- A wheel motor's fixed shaft is clamped down on the web of a sheet-steel arm. This part backs the web from below, so that the thin sheet doesn't bend under the clamp.
- Datum: underside of the web, below the axle; x along the axle, y along the arm.
- Arm: channel of 2.5 mm sheet, 27 mm wide inside, with 2.5 mm inside bend radii beside the web.
- Shaft: presses through the web on a strip 9.6 mm wide at y = 0, across the whole channel.
- Screws: four M6 with 10 mm heads, pulling upward at (±5.5, ±14.5), up to 5.4 kN each.
- Room: y from −45 to +38 mm, and 20 mm below the web.
- Indoor air, splashes from the floor. Yearly need: 6,000.

This is a short beam: two screws pull up on each side of a shaft that presses down in the middle. Each pair gives 10.8 kN, 12.1 mm from the centre of its half of the pressed strip, so the bending moment is 131 N m.

The bar is 22 mm wide, which is the flat of the web between its bend radii. At 12 mm thick it sees 131,000 / (22 × 12² / 6) = 248 MPa. Steel S355 carries that with a margin of 1.4; S235 would leave none.

Bright flat bar needs only sawing to 48 mm and four 6.6 mm holes, drilled in a jig. The length leaves 6.2 mm of metal beyond the holes at each end. Tumbling takes the edges off, and zinc plating resists the splashes.

CAD program (build123d, mm):

```python
"""Clamp bar."""

from functools import cache
from build123d import *

SIDES = (1, -1)  # the two sides of the middle, along x or y
HANGING = (Align.CENTER, Align.CENTER, Align.MAX)
CLEAR = {3: 3.4, 4: 4.5, 5: 5.5, 6: 6.6}  # ISO 273 medium
CLAMP_BAR = (22, 48, 12)
CAP_SCREWS = [(x * 5.5, y * 14.5) for x in SIDES for y in SIDES]


@cache
def make_clamp_bar():
    """The clamp's lower half; it lies in the channel and backs the web under the shaft and all four screws."""
    with BuildPart() as bar:
        Box(*CLAMP_BAR, align=HANGING)
        with Locations(*CAP_SCREWS):
            Hole(CLEAR[6] / 2)
    return bar.part


result = make_clamp_bar()
```
